Two of these tie the left and right track beams of a 750 kg tracked sprayer together and carry its body. Please design one that serves in both places.

Datum: the machine's centre line, at the height of the beams' axes. The beams are 60 × 60 mm steel box tube with their axes 400 mm out on each side, so their inner faces are 740 mm apart. Two risers, 40 mm wide across the machine and 60 mm along it, stand on top with their centres 270 mm out. A battery tray is bolted up from below with M8 bolts 170 mm out on each side, and nobody can reach in to hold a nut. On the front member a 10 mm plate also meets the front face, 290 to 300 mm out on each side.

Design load: all the weight on one member at three times gravity, which is 11 kN down through each riser. It lives in mud and spray. 60 a year.

Between the risers the bending moment is constant: 11 kN × 130 mm, from riser to beam axis, is 1.43 kN m. A closed section suits this, because it also resists the twist when one track climbs a stone. I choose 60 × 60 × 4 box tube in S235. Its width takes the riser's full 60 mm, and its height matches the beams it butts against.

The tray's bolts need blind threads, so the underside gets two 11 mm holes for M8 rivet nuts, 170 mm out. They lie in the most heavily bent stretch, on the tension side. With a hole taken out, the section modulus is about 12,700 mm³, and the stress is 1.43 kN m / 12,700 mm³ = 113 MPa, just under half of yield.

The tube is sawn square to 740 mm and drilled, with no other work on it. Until the rivet nuts go in, the two holes also let air out while the ends are welded shut.

The part in build123d (millimetres):

```python
"""Cross member."""

from build123d import *

SIDES = (-1, 1)  # left, right
RIGHT = (1, 0, 0)
FRONT = (0, 1, 0)
UP = (0, 0, 1)
DOWN = (0, 0, -1)
BASE = (Align.CENTER, Align.CENTER, Align.MIN)
BIG_NUT_HOLE = 11
TRACK_X = 400
BEAM = (60, 60, 4)
TRAY_BOLT_X = 170


def at(x, y, z, up=UP, along=None):
    """A place whose z axis points along up."""
    along = along or (FRONT if abs(up[0]) > 0.9 else RIGHT)
    return Plane((x, y, z), along, up).location


def rod(d, start, end, place=Location(), mode=Mode.ADD):
    with Locations(place * Pos(0, 0, min(start, end))):
        Cylinder(d / 2, abs(end - start), align=BASE, mode=mode)


def bore(d, start, end, place=Location()):
    rod(d, start, end, place, Mode.SUBTRACT)


def wall_hole(section, normal, d, along=(0, 0, 0), through=False):
    half = section[1 if normal[2] else 0] / 2
    return (tuple(a + n * half for a, n in zip(along, normal)), normal, d, 2 * half if through else section[2] + 1)


axis = "X"
section = BEAM
length = 2 * TRACK_X - BEAM[0]
drilled = [wall_hole(BEAM, DOWN, BIG_NUT_HOLE, (s * TRAY_BOLT_X, 0, 0)) for s in SIDES]

width, height, wall = section
plane = {"X": Plane.YZ, "Y": Plane.XZ, "Z": Plane.XY}[axis]
with BuildPart() as tube:
    with BuildSketch(plane):
        RectangleRounded(width, height, 2 * wall)
        RectangleRounded(width - 2 * wall, height - 2 * wall, wall, mode=Mode.SUBTRACT)
    extrude(amount=length / 2, both=True)
    for point, normal, d, depth in drilled:
        bore(d, -depth, 0, at(*point, normal))

result = tube.part
```
